This cover closes a servo motor's shaft end, holds its lip seal and clamps the front bearing. Positions are from the mounting face.

It goes into a flange recess 65.6 mm across, its floor 6 mm behind the face. The floor has three M3 threads on a 57 mm circle, at 90°, 210° and 330°. In a 47 mm bore further in, the bearing's outer ring begins at 8 mm, flat from 41 mm diameter outward. A circlip 27 mm across turns between 6.8 and 8 mm.

The seal is 20 × 35 × 7 mm and runs on a 19.8 mm shaft track from 1.9 mm in front to 5.2 mm behind. A machine's hub may turn 3.5 mm in front.

The bearing pushes outward with 147 N of thrust and 60 N of preload. The seal must be replaceable from the front. IP55, 30,000 a year.

The cover has to clamp a bearing and centre a seal. I die-cast the cover in A380, then turn the 46.95 mm spigot and the 35 mm seal seat in one chucking. The seal then runs true to the bearing bore.

The spigot is 2.2 mm long and meets the outer ring while the rim is still 0.2 mm off the recess floor. The screws therefore press on the bearing; sealant fills the gap. They share 147 + 60 = 207 N, or 69 N each. The spigot's 41 mm bore leaves the circlip free.

The seal is 7 mm wide and the rim 2.5 mm thick, so a boss rises in the middle to house it. A 1.5 mm lip in front, with a 21 mm hole, stops the seal and clears the shaft by 0.6 mm. The boss ends 2.7 mm in front of the mounting face, 0.8 mm short of the machine's hub.

CAD program (CadQuery, mm):

```python
"""Seal cover. z runs into the motor; z = 0 is the back of the rim, 5.8 mm behind the mounting face."""

import cadquery as cq

LEAD_IN = 0.5
SHOULDER_D = 41
CAP_D, CAP_T, BOSS_D, BOSS_R, FACE_D, FACE_STEP, CAP_HOLE = 65, 2.5, 49, 2.5, 42.5, 0.3, 21
CAP_H, CAP_SCREW_R, CAP_ANGLES, M3_HOLE = 8.5, 28.5, (90, 210, 330), 3.4
CAP_SPIGOT_D, CAP_SPIGOT_H = 46.95, 2.2  # it lands on the bearing 0.2 before the rim would seat
SEAL_D = 35
SEAL_SEAT = 7


def turned(*corners):
    """A solid of revolution from (diameter, z) corners; a third number rounds that corner."""
    solid = (
        cq.Workplane("XZ")
        .polyline([(c[0] / 2, c[1]) for c in corners])
        .close()
        .revolve(360, (0, 0, 0), (0, 1, 0))
    )
    for d, z, radius in (c for c in corners if len(c) == 3):
        solid = (
            solid.edges("%CIRCLE")
            .filter(lambda e: abs(e.radius() - d / 2) < 0.01 and abs(e.Center().z - z) < 0.01)
            .fillet(radius)
        )
    return solid


def seal_cover_undrilled():
    c = LEAD_IN
    return turned((CAP_HOLE, -CAP_H), (FACE_D, -CAP_H), (FACE_D + 2 * FACE_STEP, FACE_STEP - CAP_H),
                  (BOSS_D - 0.4, FACE_STEP - CAP_H, BOSS_R), (BOSS_D, -CAP_T, 1), (CAP_D - 0.2, -CAP_T), (CAP_D, 0),
                  (CAP_SPIGOT_D, 0), (CAP_SPIGOT_D, CAP_SPIGOT_H - c), (CAP_SPIGOT_D - c, CAP_SPIGOT_H),  # clamps the bearing
                  (SHOULDER_D, CAP_SPIGOT_H), (SHOULDER_D, 0),
                  (SEAL_D + c, 0), (SEAL_D, -c), (SEAL_D, -SEAL_SEAT), (CAP_HOLE, -SEAL_SEAT))


screw_holes = (
    cq.Workplane("XY")
    .polarArray(CAP_SCREW_R, CAP_ANGLES[0], 360, len(CAP_ANGLES))
    .circle(M3_HOLE / 2)
    .extrude(CAP_H, both=True)
)
cover = seal_cover_undrilled().cut(screw_holes)

result = cover
```
